- Front half of the case for a router's control panel.
- Datum: bottom middle of the case on the wall behind it; x right, z up, depth forward from the wall.
- Rear half: 104 × 92 mm outside with 3 mm corners, ending at depth 12. Its four posts stand at x = ±44, z = 21 and 86. They carry the circuit board, whose front is at depth 24, and take 2.9 × 25 mm tapping screws.
- Screen: 78 × 51 mm, centre (0, 53.5), front at depth 33.
- Knob shaft: 6 mm, at (39, 10). Reset button: 4 mm, at (5, 10), ending at depth 31.
- Memory card: 24 mm wide and 2.1 mm thick, enters from the left at depth 20.4, centred on z = 53.
- Pressed by hand; wood dust about.
- 1 needed a year.

One light housing that only meets fingers is a job for a PETG print, face down so that the visible side is smooth.

The cover continues the rear half's outline from depth 12 to 34, with 2.4 mm walls. That puts its face 1 mm ahead of the screen, which sits in a 79 × 52 mm window with 0.5 mm round it.

Four 8 mm bosses reach back to the board at depth 24. The long screws pass through them into the posts, so the same four screws close the case and clamp the board.

The knob's hole is 8 mm, loose enough for a board that sits slightly off. The reset button ends 3 mm below the face, where a fingertip cannot reach it through a plain 5 mm hole. So a tongue in the face presses it, 10 mm wide and 30 mm long from its root to the button, cut free by a slit on three sides. The tongue's back lies 0.6 mm ahead of the button; with the button's own stroke of about 0.25 mm it has to bend 0.85 mm. At 2000 MPa for PETG that takes 3 × 2000 × 11.5 × 0.85 / 30³ = 2.2 N on top of the button's spring, light work for a finger, and strains the root by only 0.3%. The tongue lies flush, so a brush of the hand doesn't reset the router in the middle of a cut. The slit is 0.8 mm wide to print open; fine dust can pass it, as it can the gap round the screen. In the left side a slot of 26 × 3.4 mm lets the card in with about 1 mm to spare at each end. The front edges have a 1 mm chamfer.

CAD program (CadQuery, mm):

```python
"""Display cover."""

import cadquery as cq

CLEAR = {2: 2.2, 3: 3.4, 3.5: 4, 4: 4.5, 5: 5.5, 6: 6.6}
DISPLAY_W = 104
DISPLAY_H = 92
DISPLAY_D = 34
DISPLAY_SEAM = 12
DISPLAY_WALL = 2.4
LCD_Z = 53.5
LCD_HOLES = (88, 65)
LCD_WINDOW = (79, 52)
LCD_FACE = 24
KNOB_AT = (39, 10)
RESET_AT = (5, 10)
TONGUE_L, TONGUE_W, TONGUE_SLIT = 30, 10, 0.8  # presses the reset button; its length counts from the root to the button
CARD_Z = 53
LCD_POST = 6


def facing_front(y, x=0, z=0):
    """A workplane at depth y whose normal points to the front."""
    return cq.Workplane("XZ", origin=(x, -y, z))


cover = (
    facing_front(DISPLAY_SEAM, z=DISPLAY_H / 2)
    .rect(DISPLAY_W, DISPLAY_H)
    .extrude(DISPLAY_D - DISPLAY_SEAM)
    .edges("|Y")
    .fillet(3)
    .faces("<Y")
    .edges()
    .chamfer(1)
)
cavity = (
    facing_front(DISPLAY_SEAM, z=DISPLAY_H / 2)
    .rect(DISPLAY_W - 2 * DISPLAY_WALL, DISPLAY_H - 2 * DISPLAY_WALL)
    .extrude(DISPLAY_D - DISPLAY_WALL - DISPLAY_SEAM)
)
posts = (
    facing_front(LCD_FACE, z=LCD_Z)
    .rarray(*LCD_HOLES, 2, 2)
    .circle((LCD_POST + 2) / 2)
    .extrude(DISPLAY_D - LCD_FACE - 1)
)
cover = cover.cut(cavity).union(posts)

depth = DISPLAY_D - LCD_FACE
screws = facing_front(LCD_FACE, z=LCD_Z).rarray(*LCD_HOLES, 2, 2).circle(CLEAR[3] / 2).extrude(depth)
window = facing_front(LCD_FACE, z=LCD_Z).rect(*LCD_WINDOW).extrude(depth)
knob = facing_front(DISPLAY_D - DISPLAY_WALL).moveTo(*KNOB_AT).circle(8 / 2).extrude(DISPLAY_WALL)

root, tip = RESET_AT[0] - TONGUE_L, RESET_AT[0] + TONGUE_W / 2
inner = TONGUE_W / 2
outer = inner + TONGUE_SLIT
slit = (
    facing_front(LCD_FACE, z=RESET_AT[1])
    .polyline([
        (root, -outer),
        (tip + TONGUE_SLIT, -outer),
        (tip + TONGUE_SLIT, outer),
        (root, outer),
        (root, inner),
        (tip, inner),
        (tip, -inner),
        (root, -inner),
    ])
    .close()
    .extrude(depth)
)
card = cq.Workplane("XY").box(DISPLAY_WALL, 3.4, 26).translate(
    ((DISPLAY_WALL - DISPLAY_W) / 2, 3.6 - LCD_FACE, CARD_Z)
)

result = cover.cut(screws).cut(window).cut(knob).cut(slit).cut(card)
```
